A self-driving cart for 80 kg needs a lengthwise member on each side of its battery, 400 a year, to tie the two caster beams to the cross walls that carry the deck. Measured from the cart's middle and up from the 3 mm floor plate it stands on, it meets beams 110 mm wide at ±293 mm with undersides 28 mm up, clears equipment trays that start at ±185 mm with undersides 53 mm up, and crosses 3 mm walls at ±176.5 mm, which are notched from the floor to 45 mm. The floor plate has slots of 30.2 × 3.2 mm for it, 290 mm to the front, at the middle and 215 mm to the rear. Two brake screws with 8.5 mm heads, and their key, must pass through it at ±35 mm, 25 mm up; in the worst case one beam pulls it up by its welds with 940 N, 323 mm from the middle.

The load is bending in one upright plane, so a flat 3 mm S235 plate on edge suits it, laser-cut complete and welded in.

The top edge steps with its neighbours: 28 mm high under the beams, 52 mm under the trays and 90 mm between them. The lowest step governs: 940 N × 85 mm over 392 mm³ is 204 MPa, below the steel's 235 even without help from beam and floor plate. A step of the full 53 mm would touch the trays and leave no gap for paint or a step cut slightly high, so it stops at 52 mm, 1 mm below them.

At each cross wall a 3.2 mm slot runs 45 mm down from the top and meets the wall's own notch, so the two lock square before welding. There 45 mm of height remains, at about 136 MPa.

Three 30 mm tabs locate the rail in the floor plate. They are 2.5 mm deep, so they stay within its 3 mm. Two 12 mm holes pass the brake screws and their key. Two windows of 90 × 46 mm lie between the walls.

CAD program (build123d, mm):

```python
"""Rail. Runs the length of the frame; x is along the robot and y is the height above the base plate."""

from build123d import *

ENDS = (-1, 1)  # front, rear
PLATE = 3
FLOOR_Z = 60
POST = 30
POST_Y = 160
AXLE_Z = 85
CASTER_Y = 293
CASTER_H = 88
BRAKE_SCREW = 35
RAIL_TOP = 150
RAIL_TAB_Y = (-290, 0, 215)
TAB_L = 30
BULKHEAD_Y = POST_Y + (POST + PLATE) / 2
HALF_LAP_Z = 105
SLOT_PLAY = 0.2
KEY_HOLE = 12
BEAM_W = 110
TRAY_Y = 265
TRAY_SIZE = (430, 160)
TRAY_STANDOFF = 25
TRAY_Z = CASTER_H + TRAY_STANDOFF
CUT = Mode.SUBTRACT

top = RAIL_TOP - FLOOR_Z
end, step, shoulder = CASTER_Y + BEAM_W / 2, CASTER_Y - BEAM_W / 2 - SLOT_PLAY, TRAY_Y - TRAY_SIZE[1] / 2 - 1

def steps(e):
    tray, beam = TRAY_Z - FLOOR_Z - 1, CASTER_H - FLOOR_Z  # 1 mm clear below the tray
    return [(e * x, y) for x, y in ((end, 0), (end, beam), (step, beam), (step, tray), (shoulder, tray), (shoulder, top))]

with BuildPart() as rail:
    with BuildSketch():
        Polygon(*steps(1), *steps(-1)[::-1], align=None)
        with Locations(*((e * BULKHEAD_Y, top) for e in ENDS)):
            Rectangle(PLATE + SLOT_PLAY, 2 * (RAIL_TOP - HALF_LAP_Z) + SLOT_PLAY, mode=CUT)
        with Locations(*((e * 110, top / 2) for e in ENDS)):
            RectangleRounded(90, 46, 12, mode=CUT)
        with Locations(*((e * BRAKE_SCREW, AXLE_Z - FLOOR_Z) for e in ENDS)):
            Circle(KEY_HOLE / 2, mode=CUT)
        with Locations(*((y, 0) for y in RAIL_TAB_Y)):
            Rectangle(TAB_L, 2 * PLATE - 1)
    extrude(amount=PLATE / 2, both=True)

result = rail.part
```
